Job: the iron that carries the winding and field of a 1.5 kW, four-pole, 60 Hz motor.

It is pressed into a steel housing bored 162.8 mm, against a shoulder 0.72 mm high, and must not turn under 24 N m. Inside it runs a rotor 94.3 mm across and 100 mm long, which needs 0.35 mm of air all round. The three-phase winding has 36 bundles, each of 48 wires of 0.9 mm, inside a 0.25 mm liner and closed by a 0.35 mm wedge. The wires are fed in from the bore.

Four M5 bolts pass along the outside at 76 mm from the axis, at 45 degrees to the vertical, and some cooling air has to get past as well. We make 3,000 motors a year.

An alternating field calls for thin sheets, so the core is a stack of 200 laminations of 0.5 mm M400-50A. That makes 600,000 a year, which justifies a stamping die that also interlocks them.

The bore is 95 mm, for the air gap. The outside is ground to 162.9 mm, 0.1 mm tight in the housing. Each of the 36 slots widens outward by 5 degrees a side, so the teeth stay parallel, about 4 mm wide, and no part of them is a narrow neck for the flux. Mouths of 2.5 mm let the wires in. Inside liner and wedge about 65 mm² remain for 30.5 mm² of copper.

The bolts get notches 6 mm wide, set over teeth rather than slots. That leaves 11.4 mm of iron between notch and slot. Shallow ducts, 24 mm wide and 4.4 mm deep, lie at the same four places and pass the air.

The model, in CadQuery:

```python
"""Stator core."""

import math
import cadquery as cq

FRAME_BORE = 162.8
CORE_TIGHT = 0.1
TIE_R = 76
CORNERS = (45, 135, 225, 315)
CORE_LONG = 100
CORE_BORE = 95
CORE_NOTCH, CORE_DUCT = 6, (24, 4.4)  # for a through bolt; wide and deep for the cooling air
SLOTS, SLOT_MOUTH, SLOT_TOP, SLOT_ROUND_AT, SLOT_ROUND = 36, 2.5, 48.4, 59.4, 3.2  # the yoke's flux passes between their bottoms and the notches
SLOT_PITCH = 360 / SLOTS
SLOT_FLANK = SLOT_PITCH / 2  # so that the teeth have parallel sides


def rise(run, angle):
    return run * math.tan(math.radians(angle))


def slot_shape(start):
    """One stator slot along X from the radius start outward."""
    x = SLOT_ROUND_AT - SLOT_ROUND * math.sin(math.radians(SLOT_FLANK))
    y = SLOT_ROUND * math.cos(math.radians(SLOT_FLANK))
    half = y - rise(x - start, SLOT_FLANK)
    return (
        cq.Workplane("XY")
        .moveTo(start, -half)
        .lineTo(x, -y)
        .threePointArc((SLOT_ROUND_AT + SLOT_ROUND, 0), (x, y))
        .lineTo(start, half)
        .close()
    )


stock = 0

slot = slot_shape(SLOT_TOP).extrude(CORE_LONG / 2, both=True).val()
duct = cq.Workplane("XY").box(2 * CORE_DUCT[1], CORE_DUCT[0], CORE_LONG).edges("|Z").fillet(1.5).val()

core = (
    cq.Workplane("XY")
    .circle((FRAME_BORE + CORE_TIGHT) / 2 + stock)
    .circle(CORE_BORE / 2)
    .extrude(CORE_LONG / 2, both=True)
    .polarArray(0, 0, 360, SLOTS)
    .eachpoint(lambda loc: slot.moved(loc), combine="cut")
    .polarArray(CORE_BORE / 2, 0, 360, SLOTS)
    .rect(3, SLOT_MOUTH)
    .extrude(CORE_LONG / 2, both=True, combine="cut")
    # the through bolts and the cooling air pass here
    .polarArray(FRAME_BORE / 2, CORNERS[0], 360, len(CORNERS))
    .slot2D(FRAME_BORE - 2 * TIE_R + CORE_NOTCH, CORE_NOTCH)
    .extrude(CORE_LONG / 2, both=True, combine="cut")
    .polarArray(FRAME_BORE / 2, CORNERS[0], 360, len(CORNERS))
    .eachpoint(lambda loc: duct.moved(loc), combine="cut")
)

result = core
```
